At the front of a transport robot, a swinging axle hangs on a pin in a horizontal tube. This part holds the tube's front end and leads its load back to the frame. Datum: the floor plate's top, the robot's centre plane, and the front face of a cross wall.

- Tube: 49.9 mm outside, axis 70 mm up, front end 120 mm ahead of the cross wall, which holds its rear end.
- Up to 5.6 kN acts vertically, 25 mm in front of the tube.
- The frame's side walls, 8 mm thick, end behind the cross wall at 258 mm either side.
- Two stop brackets, with backs 60 mm wide and 76 mm high, are welded to the front at 110 mm either side, at the tube's height.
- Casters sweep 74 mm radii about points 240 mm either side and 145 mm ahead.
- A shelf lies 113 mm up.
- Indoor use; 200 a year.

The overhang raises the load here: 5.6 kN × 147.5 / 120 = 6.9 kN. It has to reach the side walls without crossing the casters, so I bend one strip of 5 mm S355 into a shallow trough. The middle faces forward, and two flanks run back at 47° to the cross wall just in front of the side walls. They pass the caster axes at 85 mm, about 10 mm clear of the sweep.

The bends lie 148 mm either side, which keeps the metal flat behind the stop brackets that end at 140. A height of 109 mm covers the brackets and stays 4 mm under the shelf.

Taken as a beam between the bends, with no help from the floor plate, the section through the tube's hole bears 6.9 kN × 296 / 4 over 5,570 mm³, or 92 MPa. Laser cutting and two bends give the whole shape, and all its edges are open to welding.

CAD program (FreeCAD, mm):

```python
"""Nose wall."""

import FreeCAD as App
import Part
from FreeCAD import Vector

GROUND, BASE_T = 25, 5
FLOOR = GROUND + BASE_T
WALL_X = 254
WALL_T = 8
BAY_Y = 250
BULKHEAD_T = 5
NOSE_X, NOSE_Y, NOSE_T, NOSE_TOP = 148, 375, 5, 139
WHEEL_D = 200
AXLE_Z = WHEEL_D / 2
BOSS_D = 50


def upright_edges(shape, y):
    """The vertical edges at y."""
    return [e for e in shape.Edges if e.BoundBox.ZLength > 1 and abs(e.CenterOfMass.y - y) < 0.01]


def make_nose_wall():
    """Carries the front axle's tube, and leads its load to the ends of the side walls.
    The front is at -y. z = 0 is the ground, 30 below the floor plate's top; the cross wall's front face lies at y = -255."""
    x, y = WALL_X + WALL_T / 2, BAY_Y + BULKHEAD_T
    flank = Vector(x - NOSE_X, NOSE_Y - y, 0).normalize()
    corner = Vector(NOSE_X, -NOSE_Y, FLOOR)
    end = corner + flank * ((NOSE_Y - y - NOSE_T * flank.x) / flank.y)

    # The right half of the section, from the outer bend round to the inner one
    right = [
        corner,
        end,
        end + Vector(-flank.y, flank.x, 0) * NOSE_T,
        corner + Vector(-NOSE_T * flank.y / (1 + flank.x), NOSE_T, 0),
    ]
    left = [Vector(-p.x, p.y, p.z) for p in reversed(right)]
    section = Part.Face(Part.makePolygon(right + left + right[:1]))
    wall = section.extrude(Vector(0, 0, NOSE_TOP - FLOOR))

    # Bends, with an inside radius of NOSE_T
    wall = wall.makeFillet(2 * NOSE_T, upright_edges(wall, -NOSE_Y))
    wall = wall.makeFillet(NOSE_T, upright_edges(wall, -NOSE_Y + NOSE_T))

    hole = Part.makeCylinder(BOSS_D / 2, NOSE_T + 2, Vector(0, -NOSE_Y - 1, AXLE_Z), Vector(0, 1, 0))
    return wall.cut(hole)


result = make_nose_wall()
Part.show(result)
```
